- Intermediate gear between the motor and the brush roller in a robot cleaner; 60,000 a year.
- It turns at 1,760 rpm on a fixed 2 mm steel pin, between two walls 11.2 mm apart. Heights below start at the inner wall.
- Output gear: nylon, module 0.8, 32 teeth, 20.8 mm away, teeth from 0.4 to 6.8. Its shaft, 8 mm in diameter, goes on to 11.
- Motor pinion: nylon, module 0.5, 14 teeth, 19.5 mm away, teeth from 7.2 to 10.4.
- Pressure angle 20° throughout.
- A jammed roller puts 0.2 N·m on the output gear.
- Greased and enclosed; fine dust may get in.

The two centre distances fix the teeth: 20 at module 0.8 toward the roller and 64 at module 0.5 toward the motor. Both sit on one moulding, so no joint carries the torque. Acetal suits it because both mates are nylon, and unlike plastics wear each other less; it also runs well on the steel pin.

In a jam the small gear's teeth carry 0.2 N·m ÷ 12.8 mm = 16 N over 6.4 mm, about 10 MPa.

A solid small gear would be a thick lump that shrinks unevenly and spoils the teeth. I core a ring out of it, which leaves a 2 mm rim under the teeth, a 1.5 mm hub wall and a web of 1.9 mm. The bore is 2.14 mm. Hub ends of 4.4 mm diameter leave 0.15 mm to each wall, so only they rub. The large gear's tips, at a radius of 16.5 mm, pass the output gear's shaft with 0.3 mm to spare. The gate's scar lies in a ring sunk 0.6 mm in the large gear's face.

The model, in FreeCAD:

```python
"""Roller gear. z = 0 lies 2.2 below the inner wall, where the brief's heights start."""

import math
import FreeCAD as App
import Part
from FreeCAD import Vector

DRAFT = 0.6


def polar(radius, angle):
    return Vector(radius * math.cos(math.radians(angle)), radius * math.sin(math.radians(angle)), 0)


CASE_T, CASE_H, BOX_H = 2.2, 13.4, 15.6
LEVELS = ((2.6, 5.6), (6, 9), (9.4, 13))
PINION_Z = 14
PIN_D = 2
GEAR_HUB_D = 4.4
GATE_SINK = 0.6
BACKLASH = 0.16  # of the module
ROLLER_REDUCTION = ((0.8, 32, 20), (0.5, 64, PINION_Z))


def disc(d, start, end, draft=0):
    """A round prism from one level to another, tapering on the way."""
    way = Vector(0, 0, end - start)
    height = abs(end - start)
    if not draft:
        return Part.makeCylinder(d / 2, height, Vector(0, 0, start), way)
    far = d / 2 - height * math.tan(math.radians(draft))
    return Part.makeCone(d / 2, far, height, Vector(0, 0, start), way)


def ring(outer, inner, start, end, draft=0):
    return disc(outer, start, end, draft).cut(disc(inner, start, end, -draft))


def outline(*steps):
    """A closed figure through points; a pair of points is an arc through the first to the second."""
    edges, here = [], steps[0]
    for step in (*steps[1:], steps[0]):
        arc = isinstance(step, tuple)
        to = step[1] if arc else step
        if here.distanceToPoint(to) > 1e-6:
            edges.append((Part.Arc(here, *step) if arc else Part.LineSegment(here, to)).toShape())
            here = to
    return Part.Face(Part.Wire(edges))


def teeth(module, count, start, end):
    """Spur gear, 20 degree pressure angle, with a tooth on +x."""
    pitch = module * count / 2
    base, tip, root = pitch * math.cos(math.radians(20)), pitch + module, pitch - 1.25 * module
    involute = lambda r: math.tan(math.acos(base / r)) - math.acos(base / r)
    half = lambda r: math.degrees((math.pi - BACKLASH) / 2 / count + involute(pitch) - involute(max(r, base)))
    foot, steps = max(root, base), []
    for k in range(count):
        at = lambda r, side: polar(r, k * 360 / count + side * half(r))
        steps += [at(root, -1), at(foot, -1), (at((foot + tip) / 2, -1), at(tip, -1)), at(tip, 1), (at((foot + tip) / 2, 1), at(foot, 1)), at(root, 1)]
    return outline(*steps).translated(Vector(0, 0, start)).extrude(Vector(0, 0, end - start))


def cluster(wheel, wheel_level, small, small_level):
    """A wheel and a pinion in one, with a hub that fills the gearbox from wall to lid."""
    gear = teeth(*wheel, *wheel_level).fuse(teeth(*small, *small_level))
    if wheel_level != LEVELS[1]:  # a wheel that runs beside wall or lid has its gate's scar sunk
        free = wheel_level[wheel_level > small_level]
        gear = gear.cut(ring(10, GEAR_HUB_D, free, free + math.copysign(GATE_SINK, small_level[0] - wheel_level[0])))
    gear = gear.fuse(disc(GEAR_HUB_D, min(wheel_level + small_level), CASE_T + 0.15, DRAFT))
    gear = gear.fuse(disc(GEAR_HUB_D, max(wheel_level + small_level), CASE_H - 0.15, DRAFT))
    return gear.cut(disc(PIN_D + 0.14, 0, BOX_H))


gear = cluster(ROLLER_REDUCTION[1][:2], LEVELS[2], ROLLER_REDUCTION[0][::2], (LEVELS[0][0], LEVELS[2][0]))
gear = gear.cut(ring(10, 5.2, CASE_T, LEVELS[2][1] - 2.5, DRAFT))

result = gear.removeSplitter()
Part.show(result)
```
